When a window cleaning robot's sprung foot runs past the edge of the glass, it drops, and an optical fork must notice. This small part sits on top of the foot's stem. All heights are on the stem's axis, from the glass, with the foot on the glass.

- Stem: acetal, 3.2 mm across below a 0.3 mm chamfer at its tip, which lies at 22.7 mm and carries a moulding gate's stub up to 0.7 mm high.
- The foot moves 3 mm down and 1 mm up.
- A fixed guide tube, 5.4 mm outside, ends at 18 mm; this part must stop on it after the 3 mm.
- Fixed catches leave 7.5 mm across, up to 23.4 mm.
- Fork (slotted infrared sensor TCPT1600X01): a 3 mm gap, open downward, from 25.5 to 30 mm. Its beam must be cut on the glass and free after the drop, without the part leaving the gap.
- A spring pushes with up to 1 N.
- 200,000 a year, in damp air.

The foot's stem can only pass the guide tube without its stop, so the stop has to be joined on afterwards. I mould this part in acetal like the stem and weld it on by ultrasound. It must be coloured with carbon black, since natural acetal lets some of the fork's infrared through. The bore starts at 3.26 mm to lead the stem in, then narrows to 2.8 mm. That leaves 0.2 mm a side to melt over 0.5 mm, up to where the stem's chamfer starts. A 2.2 mm pocket above makes room for the gate's stub.

The collar is 6 mm across. That covers the guide tube's end and clears the catches by 0.75 mm. Its lower face at 21 mm gives the 3 mm of drop.

Above it stands a pin of about 1.6 mm, with 0.7 mm free on each side in the fork. Its tip is at 28.8 mm on the glass and at 25.8 mm after the drop, still 0.3 mm inside the gap. Pushed up by 1 mm it stays 0.2 mm short of the gap's end. The pin cuts and frees the beam only if that lies wholly between 25.8 mm and 28.5 mm, where the tip's chamfer starts. I have no height for the beam, so it must be read off the sensor's drawing before the mould is made.

The part in CadQuery (millimetres):

```python
"""Foot flag. Stops the foot on its way out; when the foot drops, its pin clears the beam of the optical fork but stays between the prongs."""

import math
import cadquery as cq

DRAFT = 0.6  # on ribs, bosses and inner walls
GATE_ROOM = 0.7  # left free in front of a gate, for its vestige
SHEAR = 0.2
SHEAR_L = 0.8
FOOT_OUT = 3
STEM_D = 3.5
TUBE_TOP = 18
CORNER_BOARD_Z = 31.2


def turned(points):
    """A solid of revolution about Z, from (radius, height) points."""
    return cq.Workplane("XZ").polyline(points).close().revolve(360, (0, 0), (0, 1))


FLAG_Z = TUBE_TOP + FOOT_OUT
STEM_TOP = FLAG_Z + 2.4 - GATE_ROOM

flag_r = (STEM_D + 2.5) / 2
pin_root = FLAG_Z + 3.3
pin_tip = CORNER_BOARD_Z - 2.4
pin_r = 1.55 / 2  # at its tip

flag = turned(
    [
        (0, FLAG_Z),
        (flag_r, FLAG_Z),
        (flag_r, FLAG_Z + 2.4),
        (3.6 / 2, pin_root),
        (pin_r + (pin_tip - pin_root) * math.tan(math.radians(DRAFT)), pin_root),
        (pin_r, pin_tip),
        (0, pin_tip),
    ]
)
flag = flag.faces(">Z").edges().chamfer(0.3)

lead_in = 0.3
pilot_r = (STEM_D - 0.24) / 2
shear_r = (STEM_D - 0.3 - 2 * SHEAR) / 2

bore = turned(
    [
        (0, FLAG_Z),
        (pilot_r + lead_in, FLAG_Z),
        (pilot_r, FLAG_Z + lead_in),
        (pilot_r, STEM_TOP - SHEAR_L),
        (shear_r, STEM_TOP - SHEAR_L),  # shear joint of the weld, as moulded
        (shear_r, STEM_TOP),
        (2.2 / 2, STEM_TOP),  # over the foot's gate
        (2.2 / 2, STEM_TOP + GATE_ROOM),
        (0, STEM_TOP + GATE_ROOM),
    ]
)

result = flag.cut(bore)
```
